On a small platform over a ship model, fine gauge wires have to end at a round M12 socket that a cable plugs into. The same part ends the platform's upward travel. Heights are from the platform's top, lengths from its centre. Two M4 screws come up through it at 52 mm, 18 mm apart across. Two 16 mm bars cross at 37 mm, toward the centre. One lies at 30 mm height; the other comes down to 72 mm at the top of travel. The plug, 18 mm across, has to pass between them. Links leave 40 mm of width. At the top of travel the plate overhead is 90 mm up, and a rubber buffer 8 mm high with an M3 stud should meet it. The push there is up to about 110 N. The wires arrive 12 mm up, through a grommet for a 12 mm hole in 8 mm plate. Spray is usual. Five a year.

A flat upright plate does both jobs. The room overhead less the buffer sets its height: 90 - 8 = 82 mm. At 110 N the weakest section, at the grommet's 12 mm hole with an M4 thread on either side, sees 110 / (16 × 8 - 2 × 12.6) = 1.1 MPa, so strength decides nothing. The grommet wants 8 mm plate, and that also leaves metal round M4 threads in the foot. It keeps the post's face 3 mm clear of the bars.

The socket sits at 50 mm. There the plug has 3 mm to the bar below, and 5 mm to the upper one when that comes down. The upper gap is the larger because the buffer yields: at 110 N, or 2.2 MPa, one of the usual 55 Shore A rubber gives about 3.4 mm, which leaves 5 - 3.4 = 1.6 mm. With the socket at 52 mm the upper gap would be 3 mm, and the bar would press on the plug. A width of 28 mm gives the socket's 18 mm flange a full seat and fits between the links.

I mill it from 6061 and drill both cable holes in the same set-up. The foot's two M4 threads and the buffer's M3 thread on top are cut in a jig. Anodising is enough against spray.

The part in build123d (millimetres):

```python
"""Cable post, drawn lying on its back: y is the height from the platform's top, x runs across from midway between the foot's screws, and z = 0 is the face toward the platform's centre, 48 mm from it."""

import math
from build123d import *

LINK_POSE = 29
PITCH = {3: 0.5, 4: 0.7, 5: 0.8, 6: 1, 8: 1.25, 10: 1.5, 12: 1}  # M12 is the fine thread of the sockets
SOCKET_HOLE = 12.3
LOWER_SHELF_Z = -145
GROMMET_D = 12
SPINDLE_END = -131
HEAD_T = 10
HEAD_Z = LOWER_SHELF_Z + SPINDLE_END - HEAD_T
ARM_T = 8
PIVOT_DROP = 18
LINK_L = 95
LINK_RISE = LINK_L * math.sin(math.radians(LINK_POSE))
TOP_PIVOT_Z = HEAD_Z - PIVOT_DROP
LOW_PIVOT_Z = TOP_PIVOT_Z - 2 * LINK_RISE
HEAVE = 50
PLATFORM_DROP = 30
BALANCE_T = 10
BALANCE_Z = LOW_PIVOT_Z - PLATFORM_DROP - BALANCE_T
POST_W = 28
POST_SCREWS = (-9, 9)
POST_SOCKET = 50  # the plug stays clear of the upper bar when the buffer is squeezed
POST_LEADS = (12, GROMMET_D)
POST_BUFFER = 8
POST_H = HEAD_Z - HEAVE - POST_BUFFER - BALANCE_Z - BALANCE_T  # its buffer meets the head plate at the top of the heave
UP = (0, 0, 1)
REAR = (0, 1, 0)
FRONT = (0, -1, 0)
BASE = (Align.CENTER, Align.CENTER, Align.MIN)


def outline(corners):
    """A polygon; a third number rounds that corner."""
    with BuildSketch() as sketch:
        with BuildLine():
            Polyline(*[c[:2] for c in corners], close=True)
        make_face()
        for x, y, radius in (c for c in corners if len(c) > 2):
            fillet(sketch.vertices().sort_by_distance((x, y, 0))[0], radius)
    face = sketch.face()
    return face if face.normal_at().Z > 0 else -face


def boss(points, way, d, length, mode=Mode.ADD):
    with Locations(*[Plane(p, z_dir=way) for p in points]):
        Cylinder(d / 2, length, align=BASE, mode=mode)


def drill(points, way, d, depth):
    boss(points, way, d, depth, Mode.SUBTRACT)


def tap(points, way, d, depth):
    """A blind thread, drilled three pitches deeper."""
    drill(points, way, d, depth)
    drill(points, way, round(d - PITCH[d], 1), depth + 3 * PITCH[d])


with BuildPart() as part:
    extrude(outline([(-POST_W / 2, 0), (POST_W / 2, 0), (POST_W / 2, POST_H, 3), (-POST_W / 2, POST_H, 3)]), ARM_T)
    for y, d in (POST_LEADS, (POST_SOCKET, SOCKET_HOLE)):
        drill([(0, y, 0)], UP, d, ARM_T)
    tap([(x, 0, ARM_T / 2) for x in POST_SCREWS], REAR, 4, 11.5)
    tap([(0, POST_H, ARM_T / 2)], FRONT, 3, 7.5)

result = part.part
```
